A round rubber belt of 2 mm drives a small stirrer at up to 3,000 rpm, and this is the pulley on the stirrer's 3 mm shaft, needed 400 times a year. It stands on the inner ring of a ball bearing, 4.3 mm across, whose outer ring and housing lie level with that ring and don't turn; from this face the belt runs at 7.25 mm on a pitch diameter of 12, equal to the motor's, and the shaft ends at 9.5. The belt slips at 11 mNm, and the pulley must come off for service and go back without special tools.

The pulley may touch only the inner ring, so its lower end is a boss 4.2 mm across and 0.5 high. Everything wider stays clear of the standing parts.

The belt lies in a vee of 60 degrees and touches both flanks, which grips better than a round groove would. The vee's floor is flattened at 9.7 mm diameter, below the belt. The rim is 14 mm across, so it stands as high as the belt's outer edge.

Under the rim a 9 mm hub gives room for an M2 set screw at 2.75 mm height. At 11 mNm it has to hold 7.3 N at the shaft's surface, and it is loosened with a hexagon key.

Aluminium 6061 is light and cuts cleanly. Groove and bore are made in one chucking, so the belt runs true, and the piece is then anodised. A bore of 3.00 would have no play on the shaft of 3.00, and a coat 0.01 thick narrows it by about 0.01 more, so the pulley would not slide on or off by hand. The bore is therefore 3.015 mm, held to 3.01 to 3.02 and measured after anodising; the set screw then pushes the pulley at most 0.01 off centre, which the rubber belt takes up. Its length of 9.5 mm ends with the shaft.

The part in build123d (millimetres):

```python
"""Stirrer pulley."""

import math
from build123d import *

def tan(a):
    return math.tan(math.radians(a))


def on(point, normal=(0, 0, 1), x=None):
    """A place whose z runs along the normal."""
    return Location(Plane(origin=point, z_dir=normal, x_dir=x))


SINKING = (Align.CENTER, Align.CENTER, Align.MAX)
SHAFT_D = 3
PULLEY_D, PULLEY_HUB, PULLEY_L, PULLEY_GROOVE, PULLEY_SCREW, BELT_D, BELT_PITCH_D = 14, 9, 9.5, 7.25, 2.75, 2, 12


def turned(*points):
    """Revolves a section of (radius, z) about z; a third value chamfers that corner."""
    corners = []
    for before, p, after in zip(points[-1:] + points[:-1], points, points[1:] + points[:1]):
        here = Vector(*p[:2])
        corners += [here + (Vector(*q[:2]) - here).normalized() * p[2] for q in (before, after)] if len(p) == 3 else [here]
    with BuildSketch(Plane.XZ) as section:
        Polygon(*corners, align=None)
    revolve(section.sketch, Axis.Z)


def hole(d, depth):
    Cylinder(d / 2, depth, align=SINKING, mode=Mode.SUBTRACT)


bore = SHAFT_D + 0.015  # 3.01 to 3.02 after anodising, so that it slides on by hand

r, hub, mid = PULLEY_D / 2, PULLEY_HUB / 2, PULLEY_GROOVE
apex = BELT_PITCH_D / 2 - BELT_D
floor, mouth = apex + 0.5 / tan(30), (r - apex) * tan(30)
with BuildPart() as pulley:
    turned((bore / 2, 0), (2.1, 0), (2.1, 0.5), (hub, 0.5), (hub, 5), (r, 5), (r, mid - mouth), (floor, mid - 0.5), (floor, mid + 0.5), (r, mid + mouth), (r, PULLEY_L), (bore / 2, PULLEY_L))
    with Locations(on((hub, 0, PULLEY_SCREW), (1, 0, 0))):
        hole(2, hub)

result = pulley.part
```
